A bench-top shaker stands on four of these, so we need 12,000 a year. They must keep it from rocking or wandering on a clean, dry bench, and no metal may touch the bench.

Heights are from the bench. The shaker's flat underside is at 8 mm. A plastic spigot hangs from it down to 5.2 mm, 6.5 mm in diameter at its root and 6.4 at its end. A washer, 9 mm across and 0.8 thick, seats on that end under a screw head 6.6 mm across and 2.9 high. Stay within 25 mm diameter.

Loaded, the shaker weighs 41 N. Allow for two feet carrying it all, 21 N each. Empty, it weighs 31 N and is pulled sideways by 13 N, turning at up to 1,100 rpm. I estimate that this needs a friction of 0.5 to 0.6.

Expect spills, detergent and 70% ethanol.

The foot has to grip, so it is compression moulded in NBR. Whether it reaches a friction of 0.6 is to be tested.

It is a hollow ring, 8 mm high. The well in its middle takes washer and screw head, whose lowest point is 5.2 - 0.8 - 2.9 = 1.5 mm above the bench. Above the well is a 3.1 mm web. The space between underside and washer is only 2.8 mm, so the web is squeezed by 0.3 mm and cannot rattle. The washer stops on the spigot, so a hard-driven screw squeezes the rubber no further.

The 6.2 mm bore is tight on the spigot and keeps the foot in place until the screw is in. The well is 9.4 mm across at the washer and 10 at the bench, while the outside narrows from 22 to 20 mm, so nothing is undercut in the mould.

With its outer edge rounded to 1.5 mm, the foot bears on about 158 mm². At 21 N that is 0.13 MPa.

The model, in CadQuery:

```python
"""Foot."""

import cadquery as cq

PLAY = 0.2
BASE_Z = 8
FOOT_D = 22
FOOT_SEAT = 5.2
FOOT_BORE = 6.2
FOOT_SQUEEZE = 0.3
FOOT_WASHER = (9, 4.3, 0.8)

bore, seat, well = FOOT_BORE / 2, FOOT_SEAT - FOOT_SQUEEZE, FOOT_WASHER[0] / 2 + PLAY
foot = (
    cq.Workplane("XZ")
    .polyline([(bore, BASE_Z), (bore, seat), (well, seat), (well + 0.3, 0), (FOOT_D / 2 - 1, 0), (FOOT_D / 2, BASE_Z)])
    .close()
    .revolve(360, (0, 0), (0, 1))
    .faces("<Z")
    .edges(cq.selectors.RadiusNthSelector(-1))
    .fillet(1.5)
)

result = foot
```
